- Housing for a thermostat's mains board, behind the wall.
- Datum: box centre on the wall face, seen from behind; z into the wall, mm.
- Box: 60 opening, 52 between posts on both axes, 28 depth allowed.
- The rim meets a steel plate with a 47 square hole, corners 14.5.
- Board: 46.6 square, z 2.0 to 3.6, held from the front by a lid.
- The lid's two clips lie inside at y = 0. Their square catches, 5 wide, face the rim at z 13.15 and reach x ±23.97. Load: 45 N each.
- Terminals reach z 12.6. Mains wires (2.5 mm²) enter from behind at x ±3.75 and ±8.75, y −16.2; probe wires at x 15.1, y 9.75 and 13.25. Screws at z 8.1 are driven from −y and +x respectively.
- Supply: 16.5 x 30.5 at (2.75, 4.65), to z 23.1. The relay at (−13.5, 3.2) sheds heat.
- Straight-opening mould; 100,000 a year.

Mains insulation and warmth from the relay call for flame-retardant polycarbonate, injection moulded. The cup is 50 across its flats to pass the posts. Its 16 corner radii bring the diagonal to 57.5, inside the 60 opening.

The supply sets the depth: 23.1, plus 0.8 of air and a 1.1 floor, makes 25. That floor is a local pocket in a 1.5 wall, so the resin must fill and keep its flame rating at 1.1.

Over the terminals the back steps down to 15, and over the clips to 17.5. Screwdriver slots and catch windows run out to these steps, so the mould forms them without slides. The windows begin at z 13.0, leaving the catches 0.15 of play.

Four ledges at z 3.6 take the board when a wire is pulled. Mains entries are 3.8 in diameter, to pass insulated wire. Seven slots, 10 x 1.5, let heat out over the relay.

The model, in FreeCAD:

```python
"""Rear cup."""

import math

import FreeCAD as App
import Part
from FreeCAD import Vector

DRAFT, RIB_DRAFT = 1, 0.5
RELIEF = 0.4  # depth of the pocket over the supply
VENT_PITCH = 4
BOARD_T = 1.6
CUP_W, CUP_R, CUP_DEPTH, CUP_WALL, CUP_EDGE = 50, 16, 25, 1.5, 2.1
MOUTH_W, MOUTH_R = CUP_W - 2 * CUP_WALL, CUP_R - CUP_WALL
POWER_DEPTH = 2
POWER_TOP = POWER_DEPTH + BOARD_T
TERMINAL_H, STEP_DEPTH = 9, 15  # wires go in from the back, screws are driven from the side; the cup is lower there
MAINS_PITCH = 5
MAINS_X = 6.25
MAINS_ENTRY_Y = -16.2
MAINS_ENTRY_D = 3.8
MAINS_DRIVER_D = 3.4
MAINS_XS = [block * MAINS_X + pole * MAINS_PITCH / 2 for block in (-1, 1) for pole in (-1, 1)]
PROBE_PITCH = 3.5
PROBE_Y = 11.5
PROBE_ENTRY_X = 15.1
PROBE_ENTRY_D = 2.6
DRIVER_Z = POWER_TOP + TERMINAL_H / 2
STEP_Y, PROBE_STEP_X, PROBE_STEP_Y = -13.4, 13.3, 6.3
SUPPLY_W = 16.5
SUPPLY_L = 30.5
SUPPLY_X = 2.75
SUPPLY_Y = 4.65
RELAY_X, RELAY_Y, RELAY_VENT_L, RELAY_VENT_W = -13.5, 3.2, 10, 1.5
CATCH_W = 5
CATCH_DEPTH = 13
CLIP_STEP_X, CLIP_STEP_W, CLIP_STEP_DEPTH = 22, 14, 17.5

Z_AXIS = Vector(0, 0, 1)


def rectangle(w, h, x, y, z):
    """The outline of a rectangle, w by h, centred on x, y."""
    corners = [Vector(x + i * w / 2, y + j * h / 2, z) for i, j in ((-1, -1), (1, -1), (1, 1), (-1, 1))]
    return Part.makePolygon(corners + corners[:1])


def rounded_rectangle(w, h, r, x, y, z):
    """The outline of a rounded rectangle, w by h, centred on x, y."""
    dx, dy = w / 2 - r, h / 2 - r
    arcs = [Part.makeCircle(r, Vector(x + i * dx, y + j * dy, z), Z_AXIS, start, start + 90)
            for i, j, start in ((1, 1, 0), (-1, 1, 90), (-1, -1, 180), (1, -1, 270))]
    edges = []
    for i, arc in enumerate(arcs):
        before = arcs[i - 1]
        edges += [Part.makeLine(before.valueAt(before.LastParameter), arc.valueAt(arc.FirstParameter)), arc]
    return Part.Wire(edges)


def rounded_block(w, h, r, z0, z1, taper=0, x=0, y=0, edge=0):
    """A rounded rectangle, w by h at z0, that narrows by its draft toward z1, where its edge may be rounded."""
    inward = abs(z1 - z0) * math.tan(math.radians(taper))
    block = Part.makeLoft([
        rounded_rectangle(w, h, r, x, y, z0),
        rounded_rectangle(w - 2 * inward, h - 2 * inward, r - inward, x, y, z1),
    ], True, True)
    if edge:
        rim = [e for e in block.Edges if all(abs(v.Z - z1) < 1e-5 for v in e.Vertexes)]
        block = block.makeFillet(edge, rim)
    return block


def flared_block(w, h, z0, z1, draft, x=0, y=0):
    """A sharp-cornered rectangle, w by h at z0, that widens by its draft toward z1."""
    flare = 2 * (z1 - z0) * math.tan(math.radians(draft))
    return Part.makeLoft([rectangle(w, h, x, y, z0), rectangle(w + flare, h + flare, x, y, z1)], True, True)


def relief(w, h, x, y, z, way):
    """A shallow pocket with sloping sides, sunk up (1) or down (-1) from z. Its floor is w by h."""
    return rounded_block(w + 2 * RELIEF, h + 2 * RELIEF, RELIEF + 0.1, z, z + way * RELIEF, 45, x, y)


def slot(length, width):
    """A round-ended slot along x, as high as the cup's wall is thick, standing on the origin."""
    r, dx = width / 2, (length - width) / 2
    outline = Part.Wire([
        Part.makeLine(Vector(-dx, -r, 0), Vector(dx, -r, 0)),
        Part.makeCircle(r, Vector(dx, 0, 0), Z_AXIS, -90, 90),
        Part.makeLine(Vector(dx, r, 0), Vector(-dx, r, 0)),
        Part.makeCircle(r, Vector(-dx, 0, 0), Z_AXIS, 90, 270),
    ])
    return Part.Face(outline).extrude(Vector(0, 0, CUP_WALL))


def cup_body(inset=0):
    """Stepped down over both terminals, and over the lid's clips."""
    far = CUP_W / 2 + 5
    steps = [(-far, far, -far, STEP_Y, STEP_DEPTH), (PROBE_STEP_X, far, PROBE_STEP_Y, far, STEP_DEPTH),
             *[(x0, x1, -CLIP_STEP_W / 2, CLIP_STEP_W / 2, CLIP_STEP_DEPTH) for x0, x1 in ((-far, -CLIP_STEP_X), (CLIP_STEP_X, far))]]
    body = rounded_block(CUP_W - 2 * inset, CUP_W - 2 * inset, CUP_R - inset, 0, CUP_DEPTH - inset, DRAFT, edge=CUP_EDGE - inset)
    for x0, x1, y0, y1, depth in steps:
        body = body.cut(rounded_block(x1 - x0 + 2 * inset, y1 - y0 + 2 * inset, 1 + inset, depth - inset, CUP_DEPTH + 1, -DRAFT,
                                      x=(x0 + x1) / 2, y=(y0 + y1) / 2))
    return body


corner, cut = (CUP_W / 2 - CUP_R) * 2 ** 0.5 + MOUTH_R, MOUTH_W / 2 - 0.8

room = cup_body(CUP_WALL)
# ledges for the board
for angle in (225, 315):
    ledge = flared_block(4.4, 1.2, POWER_TOP, POWER_TOP + CUP_DEPTH, RIB_DRAFT, x=corner)
    room = room.cut(ledge.rotated(Vector(0, 0, 0), Z_AXIS, angle))
for x in (-9, 7):
    room = room.cut(flared_block(1.2, 4, POWER_TOP, POWER_TOP + CUP_DEPTH, RIB_DRAFT, x, MOUTH_W / 2))

cup = cup_body().cut(room)
cup = cup.cut(relief(SUPPLY_W, SUPPLY_L, SUPPLY_X, SUPPLY_Y, CUP_DEPTH - CUP_WALL, 1))  # room over the supply

# windows for the lid's catches
for x in (-cut - 2, cut + 2):
    cup = cup.cut(flared_block(4, CATCH_W + 0.6, CATCH_DEPTH, CLIP_STEP_DEPTH, DRAFT, x))

# screwdriver slots, open to the back for the mould
slot_z = DRIVER_Z - MAINS_DRIVER_D / 2
for x in MAINS_XS:
    cup = cup.cut(flared_block(MAINS_DRIVER_D, 4, slot_z, STEP_DEPTH, DRAFT, x, -cut - 2))
cup = cup.cut(flared_block(4, PROBE_PITCH + PROBE_ENTRY_D, slot_z, STEP_DEPTH, DRAFT, cut + 1, PROBE_Y))

# wire entries
entry_z = STEP_DEPTH - CUP_WALL
for x in MAINS_XS:
    cup = cup.cut(Part.makeCylinder(MAINS_ENTRY_D / 2, CUP_WALL, Vector(x, MAINS_ENTRY_Y, entry_z)))
probe_entry = slot(PROBE_PITCH + PROBE_ENTRY_D, PROBE_ENTRY_D).rotated(Vector(0, 0, 0), Z_AXIS, 90)
cup = cup.cut(probe_entry.translated(Vector(PROBE_ENTRY_X, PROBE_Y, entry_z)))

# heat leaves over the relay; the floor over the supply takes the wiring label
vent = slot(RELAY_VENT_L, RELAY_VENT_W)
for i in range(-3, 4):
    cup = cup.cut(vent.translated(Vector(RELAY_X, RELAY_Y + i * VENT_PITCH, CUP_DEPTH - CUP_WALL)))

result = cup.removeSplitter()
Part.show(result)
```
